- In an aircraft's slim tail, this part joins both tail panels to each other and to the foam shells, and holds the front of a fin below.
- Datum: the belly's outside on the centreline, at the rear face of the shells' groove.
- Groove: 3.1 wide. Its floor is an oval of half width 28.4 and half height 23.8, centred 27 up.
- Panel rods: carbon, 4 mm. Their inner ends lie 5.4 either side, 20.5 up and 3.9 forward. They run outward, rise at 23° seen from behind, and sweep 31° aft seen from above.
- Fin: its tab, 3 thick and 19 long, comes up through a belly slot 20.6 x 11.4, centred 1.5 forward. It ends 1 above the skin, with an M3 cross hole 8.5 below it.
- A 2 mm aerial cable passes 11 to the right, 10.5 up. Cooling air from a 118 mm² inlet passes through.
- Loads: about 8 N on each panel, 100 out, in a hard landing; 3 N sideways on the fin.
- 200 a year.

Two rods at compound angles, a frame and a fork meet within 60 mm. Glued plywood would need angled blocks; printed PA12 makes it one piece and fixes the rods' rise and sweep within 1° without a jig. A panel can still turn about its round rod, so its pitch is set where its root is glued to the shell. The web lies flat in the build.

The web is 3 thick and fills the groove. Each rod has a socket 8.5 across with a 4.3 bore, which grips 18.5 mm of it. A printed bore can come out 0.2 small, so one of 4.1 could end 0.1 under the rod and need a drill. At 4.3 the rod enters as printed, with 0.1 to 0.3 of play that the glue fills. Until it sets, a rod can lean by up to 0.3/18.5, or 0.9°, so the panel's root is held flat on the shell meanwhile. If the rod carried a panel alone, 8 N x 100 mm would press 6 x 800/(4 x 18.5²) = 3.5 MPa on the nylon, which is low.

The fork goes down through the belly: 11 wide and 20 long, with a 3.2 slot between cheeks of 3.9. It reaches 15 below the skin, so the M3 screw stays outside, where a damaged fin can be changed. The slot's mouth is flared by 0.6.

Above the sockets, a window of 26 x 15 passes the air, with three times the inlet's area. A 4.5 hole takes the aerial cable.

The model, in build123d:

```python
"""Tail yoke. A printed former with a socket for each tail rod, and a fork for the fin.

It is drawn in the aircraft's axes: x forward, y to the left, z up. The brief's datum lies at (-570, 0, 145.5).
"""

import math
from bisect import bisect
from build123d import *

ADD = Mode.ADD
CUT = Mode.SUBTRACT
SIDES = (1, -1)  # left, right
UP = (0, 0, 1)
FORE = (1, 0, 0)
SEAM_DRAFT = 1.5  # of the fuselage's top and bottom, beside its seam
PLY = 3
M3_CLEAR = 3.4
LEAD_IN = 0.6
HULL_ROWS = [
    (-712, 151, 197, 23, 2, 3.6), (-690, 149.5, 198.5, 24.5, 2, 5), (-650, 148.5, 199.5, 26.5, 2.1, 6),
    (-560, 145, 200, 32.5, 2.4, 6), (-470, 136, 196, 38.5, 2.6, 6), (-412, 123, 185, 42, 2.8, 6), (-358, 110, 176, 46, 3, 6),
    (-295, 93, 178, 51, 3, 6), (-235, 85, 180, 53, 3, 6), (20, 85, 180, 53, 3, 6), (110, 84, 178, 52, 3, 6),
    (200, 84, 176, 50, 3.2, 6), (257, 86, 171, 45, 3.3, 6), (300, 91, 163, 38, 2.7, 6), (337, 96, 157, 31, 2.3, 6), (364, 99.5, 153.5, 27, 2, 6)]
GROOVE = 2.5
YOKE_X = -570
RING_X = -676
RING_L = 20
FORK_L, FORK_W, FORK_DEPTH, FORK_SCREW = 20, 11, 15, 8.5  # the fin's forks, and their screws, under the belly
COAX_WAY = (-11, 156)
DIHEDRAL, TAIL_Y, TAIL_Z = 20, 32, 174
TAIL_SETTING, TAIL_SETTING_X = 6, -550  # the tail is set nose down about this station, so that it trims the wing and leaves the ruddervators their travel
RUDDER_X = -602
RUDDER_SWEEP = 31
RUDDER_Z = 4.2
TAIL_ROD_AHEAD = 17
TAIL_ROD_D = 4
TAIL_ROD_IN = 33
TAIL_ROD_PLAY = 0.3  # a printed bore can come out 0.2 small, and the rod must still enter


def sin(degrees):
    return math.sin(math.radians(degrees))


def cos(degrees):
    return math.cos(math.radians(degrees))


def tan(degrees):
    return math.tan(math.radians(degrees))


def at(origin, z=UP, x=None):
    """The place whose z axis, and x axis if given, point these ways."""
    return Location(Plane(origin, x_dir=x or (FORE if abs(Vector(z).normalized().X) < 1e-9 else Vector(UP).cross(Vector(z))), z_dir=z))


def slab(x0, x1, y0, y1, z0, z1, mode=ADD):
    """A box between these faces, in the part being built."""
    with Locations(((x0 + x1) / 2, (y0 + y1) / 2, (z0 + z1) / 2)):
        Box(abs(x1 - x0), abs(y1 - y0), abs(z1 - z0), mode=mode)


def peg(start, way, d, length, mode=ADD, taper=0):
    """A cylinder from start along way, in the part being built; it narrows by taper degrees."""
    with Locations(at(start, way)):
        if taper:
            Cone(d / 2, d / 2 - length * tan(taper), length, align=(Align.CENTER, Align.CENTER, Align.MIN), mode=mode)
        else:
            Cylinder(d / 2, length, align=(Align.CENTER, Align.CENTER, Align.MIN), mode=mode)


def patch(x0, x1, y0, y1, r=0, plane=Plane.XY):
    """A sketch of a rectangle between these edges."""
    with BuildSketch(plane) as sketch:
        with Locations(((x0 + x1) / 2, (y0 + y1) / 2)):
            RectangleRounded(abs(x1 - x0), abs(y1 - y0), r) if r else Rectangle(abs(x1 - x0), abs(y1 - y0))
    return sketch.sketch


def figure(points, plane=Plane.XY, r=0):
    """A sketch of a polygon, with its corners rounded by r."""
    turn = sum(a[0] * b[1] - a[1] * b[0] for a, b in zip(points, points[1:] + points[:1]))
    with BuildSketch(plane) as sketch:
        Polygon(*(points if turn > 0 else points[::-1]), align=None)
        if r:
            fillet(sketch.vertices(), r)
    return sketch.sketch


def faired(rows, x):
    """The row at x, on curves through the rows that never overshoot them."""
    rates = [[(v - u) / (b[0] - a[0]) for u, v in zip(a, b)] for a, b in zip(rows, rows[1:])]
    slopes = [rates[0], *([2 * p * q / (p + q) if p * q > 0 else 0 for p, q in zip(a, b)] for a, b in zip(rates, rates[1:])), rates[-1]]
    k = min(max(bisect([row[0] for row in rows], x) - 1, 0), len(rows) - 2)
    h = rows[k + 1][0] - rows[k][0]
    t = (x - rows[k][0]) / h
    return [(1 + 2 * t) * (1 - t) ** 2 * a + t * (1 - t) ** 2 * h * p + t * t * (3 - 2 * t) * b + t * t * (t - 1) * h * q
            for a, b, p, q in zip(rows[k], rows[k + 1], slopes[k], slopes[k + 1])]


TAIL_TILT = Pos(TAIL_SETTING_X, 0, TAIL_Z) * Rot(0, TAIL_SETTING, 0) * Pos(-TAIL_SETTING_X, 0, -TAIL_Z)
TAIL_PLANE = Plane(TAIL_TILT * at((0, TAIL_Y, TAIL_Z), (0, -sin(DIHEDRAL), cos(DIHEDRAL))))  # the left panel's axes in the aircraft
RUDDER_HINGE = Plane((RUDDER_X, 0, RUDDER_Z), x_dir=(cos(RUDDER_SWEEP), sin(RUDDER_SWEEP), 0), z_dir=UP)
TAIL_ROD_ROOT = -TAIL_ROD_AHEAD * tan(RUDDER_SWEEP)  # along the hinge, where the rod leaves the panel
TAIL_ROD = RUDDER_HINGE.location * at((TAIL_ROD_AHEAD, TAIL_ROD_ROOT - TAIL_ROD_IN, -RUDDER_Z), (0, 1, 0))


def hull_points(x, inset=0, start=0):
    """The left half of the section at x as (y, z), from top to bottom, inset from the outside. Top and bottom lean away from the seam, for draft."""
    _, low, high, wide, n, _ = faired(HULL_ROWS, x)
    mid, half, wide = (low + high) / 2, (high - low) / 2 - inset, wide - inset
    points = []
    for angle in range(0, 181, 15):
        r = (abs(cos(angle)) ** n + abs(sin(angle)) ** n) ** (-1 / n)
        y = start + (wide - start) * r * sin(angle)
        points.append((y, mid + (half - y * tan(SEAM_DRAFT)) * r * cos(angle)))
    return points


def wall_at(x):
    return faired(HULL_ROWS, x)[5]


def ridged(points, rise):
    """A half section whose top and bottom stand further out at the seam, for more draft there."""
    top, *flank, bottom = points
    return [(top[0], top[1] + rise), *flank, (bottom[0], bottom[1] - rise)]


def former_outline(x, inset=None, halves=SIDES, ridge=0):
    """The section at x as arcs, with y across and z up; by default the outline that lies in the shells' grooves."""
    points = ridged(hull_points(x, wall_at(x) - GROOVE if inset is None else inset), ridge)
    with BuildSketch() as outline:
        with BuildLine():
            for s in halves:
                for k in range(0, 12, 2):
                    ThreePointArc([(s * y, z) for y, z in points[k:k + 3]])
            if len(halves) == 1:
                Polyline(points[0], (-3, points[0][1] + 0.1), (-3, points[-1][1] - 0.1), points[-1])
        make_face()
    return outline.sketch


def station(x):
    """Where a former with its rear face at x lies."""
    return at((x, 0, 0), FORE, (0, 1, 0))


def belly(x):
    return faired(HULL_ROWS, x)[1]


FORKS_X = (YOKE_X + PLY / 2, RING_X + RING_L / 2)


def fin_fork(x):
    """A keel that reaches through the belly and takes a tab of the fin"""
    with BuildPart() as fork:
        slab(x - FORK_L / 2, x + FORK_L / 2, -FORK_W / 2, FORK_W / 2, belly(x) - FORK_DEPTH, belly(x) + 11)
        slot = [(PLY / 2 + 0.1, 1), (PLY / 2 + 0.1, LEAD_IN - FORK_DEPTH), (PLY / 2 + 0.1 + LEAD_IN, -FORK_DEPTH)]
        extrude(station(x) * figure([(y, belly(x) + z) for y, z in (*slot, *((-y, z) for y, z in slot[::-1]))]), FORK_L, both=True, mode=CUT)
        peg((x, -FORK_W, belly(x) - FORK_SCREW), (0, 1, 0), M3_CLEAR, 2 * FORK_W, CUT)
    return fork.part


rod = TAIL_PLANE.location * TAIL_ROD
start, way = rod.position, Plane(rod).z_dir
with BuildPart() as yoke:
    extrude(station(YOKE_X) * former_outline(YOKE_X + PLY / 2), PLY, dir=FORE)
    extrude(station(YOKE_X) * patch(-13, 13, 175, 190, 5), PLY, dir=FORE, mode=CUT)
    peg((YOKE_X, *COAX_WAY), FORE, 4.5, PLY, CUT)
    add(fin_fork(FORKS_X[0]))
    for mode, d, back, length in ((ADD, 8.5, 2.5, 21), (CUT, TAIL_ROD_D + TAIL_ROD_PLAY, 0.3, 30)):
        for s in SIDES:
            p = start - way * back
            peg((p.X, s * p.Y, p.Z), (way.X, s * way.Y, way.Z), d, length, mode)

result = yoke.part
```
